Rain and dust must stay out of a car's battery box, whose flat 3 mm lid is screwed to a flat rim. This part closes the joint. Datum: centre of the lid.

- Lid and rim measure 824 in x by 1,028 in y, with 8 mm corners. The box's opening is 767 x 940; along its two 767 mm sides the rim is rounded, and flat only beyond y = ±477.
- M6 lid screws: at y = ±495, every 127 from x = -381 to 381; at x = ±400, every 125 from y = -375 to 375.
- M12 bolts that carry the whole box pass the joint at x = -330, -70 and 300, y = ±495.
- Steel washers, 12 mm across at the M6 screws and 19 at the M12 bolts, all 1.6 thick, set the gap between lid and rim.
- Vents in the box open at 0.1 bar.
- The lid comes off for service.
- One a year.

The gap is fixed at 1.6 mm by steel washers, so the seal only has to fill it with some push. Closed-cell foam of 2.5 mm is squeezed by 0.9, or 36 %. That takes up waves in sheet metal at a low force, which a thin lid between screws can hold. Solid rubber would bow the lid.

The holes are as large as the washers, 12 and 19 mm, so the washers sit inside the foam and carry the bolt load metal to metal. The hanging bolts then can't loosen as the foam settles.

The frame follows the lid's outline and the box's opening. Inboard of the holes an unbroken strip remains, 10.5 mm wide at the screws on x = ±400 and 15.5 at the M12 bolts, where 8.5 of it lies on flat rim. Water that comes down a screw hole still meets that strip. The piece is cut whole by laser, without corner joints that could leak and without a die for a single gasket.

The model, in CadQuery:

```python
"""Battery gasket. Closed-cell foam, drawn at its free thickness."""

import cadquery as cq

WASHER = {6: (6.4, 12, 1.6), 12: (13, 24, 2.5), 16: (17, 30, 3)}  # ISO 7089
FOOT_X, SEAT_FRONT_X, SEAT_REAR_X = (-330, -70, 300)
PANEL_T = 3
PACK_X = 412
PACK_Y = 470
PACK_FLANGE = 44
PACK_BOLT_Y = 495
PACK_END_X = 385
LEDGE_SCREW_X = 400
GASKET_T = 2.5
GASKET_GAP = WASHER[6][2]

PACK_BOLTS, PACK_LID_SCREWS = (
    [(x, side * PACK_BOLT_Y) for x in xs for side in (-1, 1)]
    for xs in ((FOOT_X, SEAT_FRONT_X, SEAT_REAR_X), range(-381, 382, 127))
)
LEDGE_SCREWS = [(end * LEDGE_SCREW_X, y) for end in (-1, 1) for y in range(-375, 376, 125)]

PACK_SHIM = (13, 19, GASKET_GAP)  # DIN 988

window = (
    cq.Workplane("XY")
    .rect(2 * PACK_END_X - PANEL_T, 2 * PACK_Y)
    .extrude(GASKET_T)
    .edges("|Z")
    .fillet(5)
)

result = (
    cq.Workplane("XY")
    .rect(2 * PACK_X, 2 * (PACK_Y + PACK_FLANGE))
    .extrude(GASKET_T)
    .edges("|Z")
    .fillet(8)
    .cut(window)
    .faces(">Z")
    .workplane(origin=(0, 0, 0))
    .pushPoints(PACK_BOLTS)
    .hole(PACK_SHIM[1])
    .faces(">Z")
    .workplane(origin=(0, 0, 0))
    .pushPoints(PACK_LID_SCREWS + LEDGE_SCREWS)
    .hole(WASHER[6][1])
)
```
